The upper platform of a small indoor teaching robot holds its electronics, sensors and 3 N of add-ons; 3,000 a year. From the robot's middle, x left and y rearward, it stands on M3 posts at x ±16, y −8.5 and 11. Controller pillars, M3, go at (22.3, 44.8), (21.1, −3.5), (−29.7, 39.7) and (−29.7, 11.7), with bare solder joints above. Snap pegs for 4.8 mm holes in a 4 mm plate sit at x ±8, y −68 and −44, and at x ±26.5 and ±42.5, y −59. A screwdriver must reach (0, −56) from below. A front panel hangs from M3 screws at (±16, −71.5); a bump on it puts 0.98 N m into the platform. Leads for motors and sensors cross from below to above, and toy bricks want a few 4.8 mm holes at the rear.

Nearly all of this is a hole pattern in a plate, so I laser-cut it from acrylic. That needs no tool, and the plate insulates the solder joints above it. The pegs set the thickness at 4 mm.

The outline is 94 x 130.5 mm with 10 mm corners. The outermost pegs set the width, and leave 2.1 mm of material beside their holes. The front reaches 69 mm beyond the posts. Three newtons on that edge bend it by about 0.3 mm. The weakest section crosses the 30 mm cable slot at y −20, where 64 mm of width remains: 982 N mm / 171 mm³ = 6 MPa, far below acrylic's strength of about 70.

Five rounded slots pass the leads, and a 7 mm hole admits the screwdriver. Screws get 3.4 mm holes. Six brick holes sit in the rear corners.

The part in FreeCAD (millimetres):

```python
"""Deck."""

import FreeCAD as App
import Part
from FreeCAD import Vector

GRID = 8
BRICK_HOLE = 4.8
M3_CLEAR = 3.4
POSTS = [(x, y) for x in (-16, 16) for y in (-8.5, 11)]
DECK_W, DECK_FRONT, DECK_REAR, DECK_T, DECK_R = 94, -77.5, 53, 4, 10
DECK_BRICK_HOLES = [(side * x, y) for side in (-1, 1) for x, y in ((40, 45), (40, 37), (32, 48))]
DECK_SLOTS = [(0, -20, 30, 11, 0), (0, 22, 18, 8, 0), (41, 17, 24, 6, 90), (34, -32, 12, 7, 0), (-34, -32, 12, 7, 0)]  # x, y, length, width, angle; cable ways
DRIVER_HOLE = 7  # lets the screwdriver through from below
FACE_SCREWS = [(x, -71.5) for x in (-16, 16)]
LIGHT_X, LIGHT_Y, LIGHT_PEGS = 34.5, -59, 2 * GRID
PAN_Y = -56
BASE_PEGS = (2 * GRID, 3 * GRID)
UNO_X = 36.3
UNO_Y = 47.3
UNO_HOLES = [(13.97, 2.54), (15.24, 50.8), (66.04, 7.62), (66.04, 35.56)]


def corners(w, h):
    return [(x * w / 2, y * h / 2) for x in (-1, 1) for y in (-1, 1)]


SHORT_POSTS = [(UNO_X - u, UNO_Y - v) for u, v in UNO_HOLES]
BASE_PEG_PLACES = [(x, PAN_Y + y) for x, y in corners(*BASE_PEGS)]
LIGHT_PEG_PLACES = [(side * LIGHT_X + way * LIGHT_PEGS / 2, LIGHT_Y) for side in (1, -1) for way in (-1, 1)]


def hole(x, y, diameter):
    return Part.makeCylinder(diameter / 2, DECK_T + 2, Vector(x, y, -1))


def slot(x, y, length, width, angle):
    r = width / 2
    s = length / 2 - r
    a, b, c, d = Vector(-s, -r, 0), Vector(s, -r, 0), Vector(s, r, 0), Vector(-s, r, 0)
    wire = Part.Wire([
        Part.LineSegment(a, b).toShape(),
        Part.Arc(b, Vector(s + r, 0, 0), c).toShape(),
        Part.LineSegment(c, d).toShape(),
        Part.Arc(d, Vector(-s - r, 0, 0), a).toShape(),
    ])
    solid = Part.Face(wire).extrude(Vector(0, 0, DECK_T + 2))
    solid.Placement = App.Placement(Vector(x, y, -1), App.Rotation(Vector(0, 0, 1), angle))
    return solid


deck = Part.makeBox(DECK_W, DECK_REAR - DECK_FRONT, DECK_T, Vector(-DECK_W / 2, DECK_FRONT, 0))
deck = deck.makeFillet(DECK_R, [e for e in deck.Edges if e.BoundBox.ZLength > DECK_T / 2])

cuts = [hole(x, y, M3_CLEAR) for x, y in POSTS + SHORT_POSTS + FACE_SCREWS]
cuts += [hole(x, y, BRICK_HOLE) for x, y in BASE_PEG_PLACES + LIGHT_PEG_PLACES + DECK_BRICK_HOLES]
cuts.append(hole(0, PAN_Y, DRIVER_HOLE))
cuts += [slot(*place) for place in DECK_SLOTS]

result = deck.cut(cuts)
Part.show(result)
```
